- Male half of the adjustable joint in a prosthetic leg; one sits at the ankle and one on the knee.
- Heights are from the centre of the joint's dome.
- Receiver: a spherical seat of 25 mm radius rests on the dome. Four M8 set screws, 90° apart, press at height 29.3 on flanks undercut by 14°; the square is 17 mm across at its top. The receiver's bore is 28 mm up to height 35.5, and it must tilt 7° each way.
- Seat below: flat, 38 × 50 mm, at height 11.5, with M5 threads on 25 × 37 mm.
- Worst load, at the ankle: 1,600 N with 213 N·m, repeated for millions of steps.
- Sweat and rain.
- 10,000 a year.

Hard set screws bear on small flats here, in a wet place, so I choose stainless steel 420, hardened to 42 HRC. Dome and flange are turned; the flanks are then milled with a dovetail cutter.

The undercut makes the screws pull the receiver down onto the dome, but it also leaves a narrow neck just where bending peaks. A sharp corner would crack there. Each flank therefore ends in a 3 mm radius, which keeps the neck at 12.6 mm and starts below the screws' tips, so they still meet a flat. I estimate the neck at nearly nine tenths of its fatigue limit; that is to be tested.

The flange fills the 38 × 50 mm seat. Its four countersunk M5 screws stand 25 mm apart fore and aft, so the two on the pulled side take about 213 N·m / 25 mm / 2 = 4.3 kN each. A 24 mm hollow, 3 mm deep at full width and ending in a cone, takes weight out from under the dome.

CAD program (CadQuery, mm):

```python
"""Pyramid."""

import math
import cadquery as cq

SIDES = (1, -1)
DRILL_POINT = 118
DOME_R, DOME_D, DOME_BASE = 25, 40, 11.5
DOME_RIM = math.sqrt(DOME_R ** 2 - (DOME_D / 2) ** 2)
PYRAMID_W, PYRAMID_NECK, PYRAMID_TOP, PYRAMID_CORNERS, FLANK = 17, 22.3, 34.5, 20, 14
PYRAMID_ROOT = 3  # the radius in which each flank ends, below its screw's tip
SEAT_L, SEAT_W, SEAT_CORNER, SEAT_HOLE, SEAT_SPOT, DOME_HOLLOW, DOME_HOLLOW_H = 38, 50, 6.5, 5.3, 12.5, 24, 3  # the pyramid's flange
SEAT_SCREWS = [(i * (SEAT_L / 2 - SEAT_CORNER), j * (SEAT_W / 2 - SEAT_CORNER)) for i in SIDES for j in SIDES]
M5_SINK = 11.2


def point_length(d):
    return d / 2 / math.tan(math.radians(DRILL_POINT / 2))


def seat_outline():
    return cq.Workplane("XY").rect(SEAT_L, SEAT_W).extrude(PYRAMID_TOP).edges("|Z").fillet(SEAT_CORNER)


def dome_point(r):
    return (r, math.sqrt(DOME_R ** 2 - r ** 2))


def pyramid_blank():
    corners = math.ceil(2 * (math.hypot(*SEAT_SCREWS[0]) + SEAT_CORNER))
    hollow_top = DOME_BASE + DOME_HOLLOW_H
    return (
        cq.Workplane("XZ")
        .moveTo(0, hollow_top + point_length(DOME_HOLLOW))
        .lineTo(DOME_HOLLOW / 2, hollow_top)
        .lineTo(DOME_HOLLOW / 2, DOME_BASE)
        .lineTo(corners / 2, DOME_BASE)
        .lineTo(corners / 2, DOME_RIM)
        .lineTo(DOME_D / 2, DOME_RIM)
        .threePointArc(dome_point((DOME_D + PYRAMID_CORNERS) / 4), dome_point(PYRAMID_CORNERS / 2))
        .lineTo(PYRAMID_CORNERS / 2, PYRAMID_TOP - 0.8)
        .lineTo(PYRAMID_CORNERS / 2 - 0.8, PYRAMID_TOP)
        .lineTo(0, PYRAMID_TOP)
        .close()
        .revolve(360, (0, 0), (0, 1))
    )


def flank_cutter():
    """What is cut away beside one flank."""
    neck = PYRAMID_W / 2 - (PYRAMID_TOP - PYRAMID_NECK) * math.tan(math.radians(FLANK))
    return (
        cq.Workplane("XZ")
        .polyline([(neck, PYRAMID_NECK), (PYRAMID_W, PYRAMID_NECK), (PYRAMID_W, PYRAMID_TOP), (PYRAMID_W / 2, PYRAMID_TOP)])
        .close()
        .extrude(PYRAMID_W, both=True)
        .edges("|Y").edges("<X")
        .fillet(PYRAMID_ROOT)
    )


pyramid = pyramid_blank()
for k in range(4):
    pyramid = pyramid.cut(flank_cutter().rotate((0, 0, 0), (0, 0, 1), 90 * k))

result = (
    pyramid.intersect(seat_outline())
    .copyWorkplane(cq.Workplane("XY", origin=(0, 0, DOME_RIM)))
    .pushPoints(SEAT_SCREWS)
    .circle(SEAT_SPOT / 2)
    .cutBlind(DOME_R)
    .pushPoints(SEAT_SCREWS)
    .cskHole(SEAT_HOLE, M5_SINK, 90)
)
```
